Design the tube of a double-acting air cylinder, 25 mm bore, up to 6 bar, 1,500 a year. Measure from its mouth, on the rod's axis. A flange closes the mouth with four M4 screws on 21 × 25 mm, which reach 5 mm into the tube. A gland of 26.15 mm with an O-ring fills the first 5 mm.

The piston's rear face goes back to 55.6 mm, onto a rubber ring 1.5 mm thick that lies on the tube's floor. Fully forward, the front of its seal's crown is at 13.3 mm. The seal measures 25.8 mm when free, and must not be cut on its way in. Two G1/8 ports go side by side on one of the wider faces, 16 mm apart and 8 mm from the far end, since hoses can't go near the mouth. Screw heads on the flange leave 15.5 mm from the axis on that face and the one opposite. Total length 80 mm at most.

With both ports at the far end, I leave that end solid and bore the tube blind, which saves a cap and a seal. Extruded 6061 bar, 30 × 32 mm, gives the outside; a 71 mm length is bored and drilled. Beside the widened mouth the side is still 1.9 mm, at 0.6 × 13.1 / 1.9 = 4 MPa, so the screws and air ways set the section, not pressure.

One port feeds the floor directly. The other crosses to a 5.25 mm drilling in a corner, 1.15 mm from the bore, whose outer end takes a pressed ball. It stops 1 mm short of a screw hole and opens into the mouth through a milled crescent.

The mouth is widened to 26.2 mm for the first 10.3 mm. The free seal passes the air opening untouched and enters the bore up a 30° ramp. Fully forward, its crown stays 2 mm behind that ramp.

The model, in build123d:

```python
"""Cylinder. Along -x from the middle of its mouth."""

from math import atan2, degrees, radians, tan
from build123d import *

M4 = (4, 0.7, 3.3)
G18 = (9.728, 0.907, 8.8)  # G1/8, ISO 228
TUBE_L, TUBE_DEPTH, TUBE_W, TUBE_EDGE = 71, 30, 32, 1.5
BORE, BORE_L, BORE_LEAD = 25, 57, 0.6
MOUTH_D, MOUTH_L, RAMP = 26.2, 10.3, 30  # wider than the free piston seal, which passes the air way untouched and enters the bore up a ramp
TIE_Y = 10.5
TIE_Z = 12.5
TIE_THREAD, TIE_DRILL = 6.2, 7.3
PORT_X, PORT_Z, PORT_FACE_D, PORT_FACE = -63, 8, 14.5, 0.5  # from the tube's mouth
PORT_THREAD, PORT_DRILL = 8.5, 11.5
FEED_D, FEED_AT, FEED_L = 5, (-4.5, 6), 3.5  # port at +z to the bore's floor, which pushes the rod out
CROSS_Z, CROSS_L = -10.6, 26  # port at -z to the long drilling, which draws the rod in
AIR_D, AIR_AT, AIR_L = 5.25, (11, -12), 62.7  # long drilling from the closed end; it stops short of the tie screw
CRESCENT_D, CRESCENT_W, CRESCENT_X, CRESCENT_OFF = 12, 2, -MOUTH_L, 9.5  # long drilling to the widened mouth
CRESCENT_ANGLE = degrees(atan2(AIR_AT[1], AIR_AT[0]))
BALL_SEAT = 5.47
BALL_SEAT_L = 5.8
UP = (Align.CENTER, Align.CENTER, Align.MIN)
DOWN = (Align.CENTER, Align.CENTER, Align.MAX)


def outline(*corners):
    """A face through corners (x, y) or (x, y, radius)."""
    points = [c[:2] for c in corners]
    clockwise = sum(a[0] * b[1] - a[1] * b[0] for a, b in zip(points, points[1:] + points[:1])) < 0
    with BuildSketch() as sketch:
        Polygon(*(points[::-1] if clockwise else points), align=None)
        for x, y, radius in (c for c in corners if len(c) == 3):
            fillet(sketch.vertices().sort_by_distance((x, y, 0))[0], radius)
    return sketch.face()


def mirrored(corners):
    """The corners of one half and of its image in the x axis."""
    return [*corners, *[(c[0], -c[1], *c[2:]) for c in reversed(corners) if c[1]]]


def turned(*corners):
    """A solid of revolution about z through corners (diameter, z)."""
    with BuildPart() as part:
        revolve(Plane.XZ * outline(*[(c[0] / 2, *c[1:]) for c in corners]), Axis.Z)
    return part.part


def drilled(d, depth, thread=None, thread_depth=0, flat=False):
    """A drilled hole from z = 0 down, with its point and its thread."""
    point = [(d, -depth), (0, -depth - (0 if flat else d / 2 / tan(radians(70))))]
    mouth = [(thread, 0), (thread, -thread_depth), (d, -thread_depth)] if thread else [(d, 0)]
    return turned((0, 0), *mouth, *point)


def tapped(thread, thread_depth, depth, flat=False):
    return drilled(thread[2], depth, thread[0], thread_depth, flat)


def facing(at, way):
    """The place at a point, with z along a direction."""
    return Plane(origin=at, z_dir=way).location


def cut(tool, *places):
    """Takes a tool out of the part being built, at each place."""
    add([place * tool for place in places], mode=Mode.SUBTRACT)


def tube_section():
    y, z, e = TUBE_DEPTH / 2, TUBE_W / 2, TUBE_EDGE
    return mirrored([(-y, z - e), (-y + e, z), (y - e, z), (y, z - e)])


with BuildPart() as tube:
    extrude(Plane.YZ * outline(*tube_section()), -TUBE_L)
    lead, ramp = BORE_LEAD * tan(radians(RAMP)), (MOUTH_D - BORE) / 2 / tan(radians(RAMP))
    cut(turned((0, 0), (MOUTH_D + 2 * lead, 0), (MOUTH_D, -BORE_LEAD), (MOUTH_D, -MOUTH_L), (BORE, -MOUTH_L - ramp), (BORE, -BORE_L), (0, -BORE_L)), facing((0, 0, 0), (1, 0, 0)))
    cut(tapped(M4, TIE_THREAD, TIE_DRILL, flat=True), *[facing((0, a * TIE_Y, b * TIE_Z), (1, 0, 0)) for a in (-1, 1) for b in (-1, 1)])
    ports = [facing((PORT_X, -TUBE_DEPTH / 2, s * PORT_Z), (0, -1, 0)) for s in (-1, 1)]
    cut(tapped(G18, PORT_THREAD, PORT_DRILL), *ports)
    with Locations(*ports):
        Cylinder(PORT_FACE_D / 2, PORT_FACE, align=DOWN, mode=Mode.SUBTRACT)
    # Air ways; a ball closes the long drilling
    cut(drilled(FEED_D, BORE_L + FEED_L), facing((0, *FEED_AT), (1, 0, 0)))
    cut(drilled(M4[2], CROSS_L), facing((PORT_X, -TUBE_DEPTH / 2, CROSS_Z), (0, -1, 0)))
    cut(drilled(AIR_D, AIR_L, flat=True), facing((-TUBE_L, *AIR_AT), (-1, 0, 0)))
    with Locations(facing((-TUBE_L, *AIR_AT), (1, 0, 0))):
        Cylinder(BALL_SEAT / 2, BALL_SEAT_L, align=UP, mode=Mode.SUBTRACT)
    with BuildSketch(Plane.YZ.offset(CRESCENT_X)):
        with PolarLocations(CRESCENT_OFF, 1, CRESCENT_ANGLE):
            Circle(CRESCENT_D / 2)
    extrude(amount=CRESCENT_W, mode=Mode.SUBTRACT)

result = tube.part
```
